You are designing the larger gear of the pair that drives a robot's hollow tool axis. It turns the input of a strain wave reducer and runs round a fixed sleeve that carries the torch cable.

Datum is the rear face of the reducer's input, on the tool axis. The input has a 52 bore, 7.5 deep, to hold the gear, which must stay there without screws. Measured backward from the datum, the motor's pinion lies from 2 to 8: module 1, 28 teeth, 20° pressure angle, on an axis 42 away. The housing's wall is 9 back, and the room is 70 across. The fixed sleeve is 47 in diameter and passes right through.

The ratio is 2:1. Top speed is 3,000 rpm, peak torque 1.8 N m, in grease. One in each robot, 300 robots a year.

The pinion fixes module 1, and the 2:1 ratio then asks for 56 teeth, which suit the centre distance: (28 + 56) / 2 = 42 mm. At 1.8 N m the tooth force is 1.8 / 0.028 = 64 N, so strength isn't the difficulty. Room is: the gear must fit between a 47 mm sleeve and a 52 mm bore.

I give it a 48 mm bore, which clears the sleeve by 0.5 mm all round. A hub of 52.04 mm, 7 long, is pressed into the reducer's input. The teeth start right behind it and seat against the input's face, which sets the gear's position. They are 8 mm wide, cover the whole pinion, and end 1 mm short of the housing.

The hub is smaller than the teeth's 53.5 mm root, so the hob runs out freely over it.

The gear is turned and hobbed from 16MnCr5, then case-hardened only 0.3 mm deep, to keep these small teeth tough inside. The hub is ground true to the teeth afterwards. A grinding wheel can't cut a sharp corner, and the radius left there would keep the teeth from seating on the input's face. So the hub has a relief groove against the teeth, 1 mm wide and 0.2 mm deep, in which the wheel runs out. Between the groove and the 0.5 mm chamfer at its front end, 5.5 mm of the hub grips the input.

The part in FreeCAD (millimetres):

```python
"""The larger gear of the tool axis, J6. z = 0 is the front end of its hub, and z points backward; the brief's datum, the rear face of the reducer's input, is at z = 7."""

import math
import FreeCAD as App
import Part
from FreeCAD import Vector


def polar(r, angle, z):
    return Vector(r * math.cos(math.radians(angle)), r * math.sin(math.radians(angle)), z)


EDGE = 0.5
BACKLASH = 0.08
PRESS = 0.04
RELIEF_WIDE, RELIEF_DEEP = 1, 0.2  # groove in the hub against the teeth, where the grinding wheel runs out
J6_WHEEL = (1, 56, 7, 15)  # module, teeth, z0, z1
J6_NOSE = 52
J6_SEAL = (47, 58, 6)


def blank(gear, bore, hub):
    """A gear's turned blank, with a hub under its teeth, relieved for grinding."""
    module, count, z0, z1 = gear
    r_hub, r_tip, r_bore = hub / 2, module * (count + 2) / 2, bore / 2
    profile = [
        (r_hub - EDGE, 0),
        (r_hub, EDGE),
        (r_hub, z0 - RELIEF_WIDE),
        (r_hub - RELIEF_DEEP, z0 - RELIEF_WIDE),
        (r_hub - RELIEF_DEEP, z0),
        (r_tip - EDGE, z0),
        (r_tip, z0 + EDGE),
        (r_tip, z1 - EDGE),
        (r_tip - EDGE, z1),
        (r_bore + EDGE, z1),
        (r_bore, z1 - EDGE),
        (r_bore, EDGE),
        (r_bore + EDGE, 0),
    ]
    # the profile stands in the middle of a gap, so that the seam doesn't split a tooth
    points = [polar(r, 180 / count, z) for r, z in profile]
    face = Part.Face(Part.makePolygon(points + points[:1]))
    return face.revolve(Vector(0, 0, 0), Vector(0, 0, 1), 360)


def gaps(gear):
    """The involute gaps, 20 degrees, with a tooth on +x."""
    module, count, z0, z1 = gear
    pitch, angle = module * count / 2, math.radians(20)
    base, root, tip = pitch * math.cos(angle), pitch - 1.25 * module, pitch + 1.1 * module

    def involute(r):
        a = math.acos(base / r)
        return math.tan(a) - a

    def half_gap(r):
        return math.degrees(math.pi / count / 2 + BACKLASH / pitch / 2 - involute(pitch) + involute(r))

    right, left = [
        [polar(r, side * half_gap(r), z0 - 0.2) for r in (root, (root + tip) / 2, tip)]
        for side in (-1, 1)
    ]
    wire = Part.Wire([
        Part.Arc(*right).toShape(),
        Part.LineSegment(right[2], left[2]).toShape(),
        Part.Arc(*left[::-1]).toShape(),
        Part.LineSegment(left[0], right[0]).toShape(),
    ])
    gap = Part.Face(wire).extrude(Vector(0, 0, z1 - z0 + 0.4))
    return [gap.rotated(Vector(0, 0, 0), Vector(0, 0, 1), 360 * (k + 0.5) / count) for k in range(count)]


wheel = blank(J6_WHEEL, J6_SEAL[0] + 1, J6_NOSE + PRESS)
wheel = wheel.cut(gaps(J6_WHEEL))

result = wheel
Part.show(result)
```
